Please design the closed end of a 32 mm bore air cylinder. The mounting face is z = 0 and the barrel's end lies at z = 28 mm.

- **Machine:** 30 d11 centring boss, 4 mm high.
- **Barrel:** 45 mm square outside, 32 mm bore, sealed by a 29 x 1.5 O-ring.
- **Four screws:** on a 32.5 mm square, heads 23 mm long, sunk 0.5 mm, 9.2 mm across for the first 5 mm and tapering to 8.6 mm by 6 mm; M6 shanks.
- **Cushion seal:** seats on a floor at z = 31; 25.8 mm body, 26.8 mm bead 1 to 3 mm above the floor, 28 mm flange from 4 mm above it.
- **Piston boss:** 17.5 mm, entering to z = 16; a 14.6 mm nut head continues to z = 12.
- **Top side:** G1/8 port, and an 8 mm sleeve, 6.5 mm long, over a needle that shuts on a 2 mm seat 12 mm down. The needle's O-ring needs a 6 mm bore.

Trapped air must reach the needle from outside the seal's 22 mm heel. 12 bar, 18 proof; 50,000 yearly.

At 50,000 a year a pressure die-casting in A380 pays: the lobed block, the pocket and the deep screw seats come from the die. The spigot, seal seats, port and needle bores are machined.

The pocket is 19 mm at the seal and narrows by 1° a side. This backs the heel closely and still clears the 17.5 mm boss. Its floor at z = 10.5 leaves 1.5 mm behind the nut head.

Behind that floor the metal would be a thick lump that could freeze with voids. A drafted 18 x 6 mm slot from the underside cores it out.

A 1.6 mm drilling links the seal's floor, just outside the heel, to the needle's bore; a 6 mm throat joins port and pocket. The O-ring groove is 29.6 mm across, giving (32 - 29.6) / 2 = 1.2 mm for the 1.5 mm cord, a 20% squeeze. The centring boss is undercut 0.2 mm at its root so that a sharp-edged flange lies flat.

The model, in build123d:

```python
"""Rear cap."""

from math import radians, tan
from build123d import *

BORE = 32
SCREW_SQUARE = 32.5
BOSS_D, BOSS_H = 29.9, 4  # 30 d11, and its height
PORT_D = 9.73
PORT_DEPTH = 8.5
TAP_LEAD, TAP_ROOM = 2, 1.5  # a bottoming tap runs on past the full thread, and the drill past the tap
WIDTH, CAP_L, CAP_R, CAP_DRAFT, CAP_EDGE = 45, 28, 6.25, 0.8, 0.3
HOLLOW_W, WAIST_D, HOLLOW_R = 27.4, 36.8, 0.8
PAD_W, PAD_FROM, PAD_R = 30.5, 6.5, 2.5
BOSS_EDGE, UNDERCUT, UNDERCUT_W, UNDERCUT_ANGLE = 0.5, 0.2, 1, 25  # the undercut lets a sharp-edged flange lie flat
HEAD_SEAT_D = 9.9
HEAD_SEAT_L, HEAD_SEAT_DRAFT, CLEARANCE_D, CLEARANCE_DRAFT = 23.5, 1.1, 6.5, 3  # cast to size
PORT_X, PORT_Z, PORT_MOUTH = -5.25, 19.5, 10
PORT_DRILL, PORT_DRILL_DEPTH, THROAT_D = 8.8, PORT_DEPTH + TAP_LEAD + TAP_ROOM, 6
NEEDLE_X, NEEDLE_Z, SLEEVE_MOUTH = 5.7, 13, 8.9
NEEDLE_BORE, NEEDLE_MOUTH, SEAT_D, SEAT_Y = 6, 6.5, 2, 10.5
BYPASS_D, BYPASS_AT, BYPASS_END = 1.6, (3.7, 11.4), 14.5  # from the floor of the cushion seal's seat to the room under the needle's collar
SPIGOT_D, SPIGOT_L, SPIGOT_EDGE = 31.9, 8, 0.5
RING_GROOVE_D, RING_GROOVE_W, RING_Z = 29.6, 2, 30
POCKET_D = 19
POCKET_DRAFT = 1
POCKET_R = 0.8
REAR_FLOOR = 10.5
CUSHION_SEAT_D, CUSHION_DEPTH, CUSHION_GROOVE_D, CUSHION_GROOVE_UP = 25.8, 5, 26.8, 1
BUFFER_SEAT_D, BUFFER_SEAT_L = 29, 1
BEAD_W = 2
CORING_DRAFT, CORING_R, CORING_SLANT = 1.5, 1.2, 15  # cored out, the metal round the air passages freezes without voids
PIN_CORE_D, PIN_CORE_AT, PIN_CORE_DEPTH = 3, (8.2, 16), 8
REAR_CORE_W, REAR_CORE_T, REAR_CORE_Z, REAR_CORE_TOP = 18, 6, 4.8, 15
TOP = WIDTH / 2
SPIGOT_END = CAP_L + SPIGOT_L
CUSHION_Z = SPIGOT_END - CUSHION_DEPTH
LEAD_ANGLE = 30
SLEEVE_D = 8
SLEEVE_L = 6.5
CORNERS = [(x * SCREW_SQUARE / 2, y * SCREW_SQUARE / 2) for x in (-1, 1) for y in (-1, 1)]
PORT_FACE = Plane((PORT_X, TOP, PORT_Z), x_dir=(1, 0, 0), z_dir=(0, 1, 0))
NEEDLE_FACE = Plane((NEEDLE_X, TOP, NEEDLE_Z), x_dir=(1, 0, 0), z_dir=(0, 1, 0))


def slope(degrees):
    return tan(radians(degrees))


def cylinder(d, start, end, mode=Mode.ADD):
    """A round feature on the z axis of the part being built."""
    with Locations((0, 0, (start + end) / 2)):
        Cylinder(d / 2, abs(end - start), mode=mode)


def cone(d_low, d_high, low, high, mode=Mode.ADD):
    with Locations((0, 0, (low + high) / 2)):
        Cone(d_low / 2, d_high / 2, high - low, mode=mode)


def rim(builder, d, z):
    """The round edges of diameter d at height z."""
    return builder.edges().filter_by(GeomType.CIRCLE).filter_by(lambda e: abs(e.radius - d / 2) + abs(e.arc_center.Z - z) < 0.001)


def hollow():
    """The scallop between the two lower screw lobes."""
    with BuildSketch() as sketch:
        Polygon((-HOLLOW_W / 2, -TOP), (HOLLOW_W / 2, -TOP), (0, HOLLOW_W / 2 - TOP), align=None)
        Circle(WAIST_D / 2, mode=Mode.SUBTRACT)
    return sketch.sketch


def cap_block(stock=0.0):
    """The lobed block with its port pad; stock is what the casting has on its faces."""
    with BuildPart() as block:
        with BuildSketch(Plane.XY.offset(CAP_L + stock)) as outline:
            RectangleRounded(WIDTH, WIDTH, CAP_R)
            with PolarLocations(0, 3, start_angle=-90, angular_range=270):
                add(hollow(), mode=Mode.SUBTRACT)
            fillet(outline.vertices().sort_by_distance((0, 0, 0))[:6], HOLLOW_R)
        extrude(amount=-CAP_L - 2 * stock)
        sides = block.faces() - block.faces().filter_by(Axis.Z)
        draft(sides, Plane.XY.offset(CAP_L + stock), -CAP_DRAFT)
        chamfer(block.faces().sort_by(Axis.Z)[0].edges(), CAP_EDGE + stock)
        with BuildSketch(Plane.XZ.offset(-TOP - stock)) as pad:
            with Locations((0, CAP_L + stock)):
                Trapezoid(PAD_W, CAP_L + stock - PAD_FROM, 90 - CAP_DRAFT, rotation=180, align=(Align.CENTER, Align.MIN))
            fillet(pad.vertices().group_by(Axis.Y)[0], PAD_R)
        extrude(amount=1 + stock)
    return block.part


def pocket(floor):
    """The cored room that takes the cushion boss and joins the port."""
    with BuildPart() as room:
        cone(POCKET_D - 2 * (CUSHION_Z - floor) * slope(POCKET_DRAFT), POCKET_D, floor, CUSHION_Z)
        fillet(room.edges().sort_by(Axis.Z)[0], POCKET_R)
    return room.part


def coring(mouth, width, thickness, depth):
    """A drafted blind pocket that runs in from the plane of its mouth. Its floor slants away from the needle, to leave the sleeve's seat a full wall."""
    floor = Plane(mouth.location * Pos(0, 0, depth) * Rot(0, CORING_SLANT, 0))
    with BuildPart() as core:
        with BuildSketch(mouth):
            RectangleRounded(width, thickness, CORING_R + depth * slope(CORING_DRAFT) / 2)
        extrude(amount=depth + width * slope(CORING_SLANT), taper=CORING_DRAFT)
        split(bisect_by=floor, keep=Keep.BOTTOM)
        fillet(core.faces().filter_by(floor)[0].edges(), CORING_R / 2)
    return core.part


def pin_coring():
    """Beside the port, covered by the barrel's end."""
    with BuildPart() as core, Locations(PIN_CORE_AT):
        cone(PIN_CORE_D - 2 * PIN_CORE_DEPTH * slope(2 * CORING_DRAFT), PIN_CORE_D, CAP_L - PIN_CORE_DEPTH, CAP_L)
    return core.part


def rear_coring():
    """From the underside, behind the pocket's floor."""
    return coring(Plane((0, -WAIST_D / 2, REAR_CORE_Z), x_dir=(1, 0, 0), z_dir=(0, 1, 0)), REAR_CORE_W, REAR_CORE_T, WAIST_D / 2 + REAR_CORE_TOP)


def screw_hole(stock=0.0):
    """The cored seat for a screw's head, and the hole for its shank."""
    with BuildPart() as hole:
        cone(HEAD_SEAT_D + 2 * stock * slope(HEAD_SEAT_DRAFT), HEAD_SEAT_D - 2 * HEAD_SEAT_L * slope(HEAD_SEAT_DRAFT), -stock, HEAD_SEAT_L)
        cone(CLEARANCE_D, CLEARANCE_D + 2 * (CAP_L + stock - HEAD_SEAT_L) * slope(CLEARANCE_DRAFT), HEAD_SEAT_L, CAP_L + stock)
    return hole.part


def centring_boss(height):
    """The turned boss on the mounting face, undercut at its root."""
    root_d, ramp = BOSS_D - 2 * UNDERCUT, UNDERCUT / slope(UNDERCUT_ANGLE)
    cylinder(BOSS_D, -height, -UNDERCUT_W)
    cone(BOSS_D, root_d, -UNDERCUT_W, ramp - UNDERCUT_W)
    cylinder(root_d, ramp - UNDERCUT_W, 0)


def cap(floor):
    """The cap without its centring boss and the slot from the underside."""
    with BuildPart() as body:
        add(cap_block())
        cylinder(SPIGOT_D, CAP_L, SPIGOT_END)
        chamfer(rim(body, SPIGOT_D, SPIGOT_END), SPIGOT_EDGE)
        cylinder(BORE, RING_Z - RING_GROOVE_W / 2, RING_Z + RING_GROOVE_W / 2, Mode.SUBTRACT)
        cylinder(RING_GROOVE_D, RING_Z - RING_GROOVE_W / 2, RING_Z + RING_GROOVE_W / 2)
        add([pocket(floor), pin_coring()], mode=Mode.SUBTRACT)
        cylinder(CUSHION_SEAT_D, CUSHION_Z, SPIGOT_END, Mode.SUBTRACT)
        cylinder(CUSHION_GROOVE_D, CUSHION_Z + CUSHION_GROOVE_UP, CUSHION_Z + CUSHION_GROOVE_UP + BEAD_W, Mode.SUBTRACT)
        cylinder(BUFFER_SEAT_D, SPIGOT_END - BUFFER_SEAT_L, SPIGOT_END, Mode.SUBTRACT)
        hole = screw_hole()
        with Locations(*CORNERS):
            add(hole, mode=Mode.SUBTRACT)
        with Locations(PORT_FACE):
            CounterSinkHole(PORT_D / 2, PORT_MOUTH / 2, PORT_DEPTH + TAP_LEAD, 90)
            Hole(PORT_DRILL / 2, PORT_DRILL_DEPTH)
            Hole(THROAT_D / 2, TOP)
        with Locations(NEEDLE_FACE):
            CounterSinkHole(SLEEVE_D / 2, SLEEVE_MOUTH / 2, SLEEVE_L, 90)
            Hole(SEAT_D / 2, TOP)
        with Locations(NEEDLE_FACE.offset(-SLEEVE_L)):
            CounterSinkHole(NEEDLE_BORE / 2, NEEDLE_MOUTH / 2, TOP - SLEEVE_L - SEAT_Y, 2 * LEAD_ANGLE)
        with Locations(BYPASS_AT):
            cylinder(BYPASS_D, BYPASS_END, CUSHION_Z, Mode.SUBTRACT)
    return body.part


with BuildPart() as rear:
    add(cap(REAR_FLOOR))
    add(rear_coring(), mode=Mode.SUBTRACT)
    centring_boss(BOSS_H)
    chamfer(rim(rear, BOSS_D, -BOSS_H), BOSS_EDGE)

result = rear.part
```
